A row-straddling greenhouse vehicle stands on four uprights, each joining a wheel drive to the deck. Design the upright. 240 are needed a year.

- Its lower end rests on a folded rib, 345 mm above ground. The rib has an 8 mm drain hole under the upright's middle. Its upper end meets the underside of a clamping plate at 1,142 mm.
- An 8 mm drive plate lies against its crop side, over the lowest 95 mm.
- Three 40 mm square beams butt against one face, centred 25, 265 and 515 mm above its lower end.
- Gussets 50 mm high brace the upper end on the crop side and the path side.
- In a loaded turn the tyre pushes sideways with 1,050 N at the ground, while 1,500 N acts upward 135 mm outside the upright's axis.
- The axis is 550 mm from the row's middle; the upright itself may come no nearer to the row's middle than 500 mm.
- Damp air and spray.

The sideways push governs. Just below the gussets, 1,092 mm above ground, the moment is 1,050 x 1.092 + 1,500 x 0.135 = 1,350 N m.

A 50 x 50 x 3 box tube has a modulus of about 7.9 cm³ with its rounded corners, so it sees 170 MPa against the 235 of S235. A 2 mm wall would see about 240 and yield. Square tube also gives the beams, the drive plate and the gussets flat faces to weld to, and the 40 mm beams just fill the flat between its rounded corners.

The leg is one straight saw cut, 797 mm long, with square ends. The rib and the clamping plate cover both ends, and the rib's 8 mm hole vents the tube during welding and coating and drains it afterwards, so it needs no holes or caps of its own. It is powder coated after welding, with its side frame.

The model, in CadQuery:

```python
"""Leg."""

import cadquery as cq

LEG_TUBE = (50, 50, 3, 5)
DECK_TUBE = (30, 30, 1.5, 3)
LEG, DECK_BAR = (t[0] for t in (LEG_TUBE, DECK_TUBE))
DECK_Z = 1230
DECK_UNDER = DECK_Z - DECK_BAR
CROSS_UNDER = DECK_UNDER - LEG
CLAMP_T = 8
LEG_FOOT = 345
LEG_L = CROSS_UNDER - CLAMP_T - LEG_FOOT


def tube(w, h, wall, r, length):
    bore = (
        cq.Workplane("XY")
        .rect(w - 2 * wall, h - 2 * wall)
        .extrude(length)
        .edges("|Z")
        .fillet(r - wall)
    )
    return cq.Workplane("XY").rect(w, h).extrude(length).edges("|Z").fillet(r).cut(bore)


result = tube(*LEG_TUBE, LEG_L)
```
